Near the top of a forklift's moving mast, this part joins the two uprights and helps to carry the chain sheaves. Datum: centre line, sheave axis height, and the uprights' rear faces; the sheave axis lies 48 mm behind these.

- Upright flanges: from x = ±177 to ±252. The part lies on their rear faces.
- The fixed mast starts 21 mm behind those faces.
- Three sheaves, 148 mm in diameter and 54 mm wide, at x = 0 and ±147. They reach forward past this part.
- Sheave lugs, 12 mm thick, 34 mm either side of each sheave's middle, join its rear face from 70 mm below the axis upward. The mast head above also holds them.
- Two 10 mm webs stand on its upper edge, 54 mm below the axis, from x = ±28 to ±119.
- Each outer sheave pulls down with 27 kN.
- 200 a year.

The sheaves cut through this plate's plane, so its strength has to lie below them. The plate runs from 167 mm below the axis to 42 mm above it, and the sheave slots stop at 72 mm below. That leaves an unbroken beam 95 mm deep.

The mast head keeps the lugs from tipping to the rear. Even if this part took all of the downward pull, each outer sheave would bend it with 27 kN × 50 mm = 1.35 kNm. On 16 × 95 mm this is 56 MPa, so S355 is ample and welds well to lugs and uprights. A thickness of 16 mm leaves 5 mm to the fixed mast.

Each slot is 56 mm wide, 1 mm clear on both sides of its sheave. Between the slots the edge lies at 54 mm below the axis, where the webs stand. The plate is 432 mm wide and laps 39 mm onto each flange for the weld. One laser-cut blank does it all, with no holes to drill.

CAD program (CadQuery, mm):

```python
"""Top tie. z = 0 lies 2574 below the sheave axis; y = 0 is the plate's middle plane, 8 behind the uprights' rear faces."""

import cadquery as cq

CHANNEL_WALL = 18
CHANNEL_W = 50
INNER_X = 177
INNER_WEB_T = 15
INNER_WEB = INNER_X + CHANNEL_W - CHANNEL_WALL + INNER_WEB_T
INNER_TIE_T = 16
TOP_TIE_ZS = (2407, 2616)
SHEAVE_WEB_Z = 2520
SHEAVE_Z = 2574
SHEAVE_W = 54
SHEAVE_R = 74
SHEAVE_X = 147


def frame(xs, width, z0, z1):
    """Upright plates of the tie's thickness, centred on each x, from z0 to z1."""
    return (
        cq.Workplane("XY", origin=(0, 0, z0))
        .pushPoints([(x, 0) for x in xs])
        .rect(width, INNER_TIE_T)
        .extrude(z1 - z0)
    )


def make_top_tie():
    plate = frame([0], 2 * (INNER_WEB - 8), *TOP_TIE_ZS)
    sheaves = frame((-SHEAVE_X, 0, SHEAVE_X), SHEAVE_W + 2, SHEAVE_Z - SHEAVE_R + 2, TOP_TIE_ZS[1])
    web = frame([0], 2 * SHEAVE_X, SHEAVE_WEB_Z, TOP_TIE_ZS[1])
    return plate.cut(sheaves).cut(web)


result = make_top_tie()
```
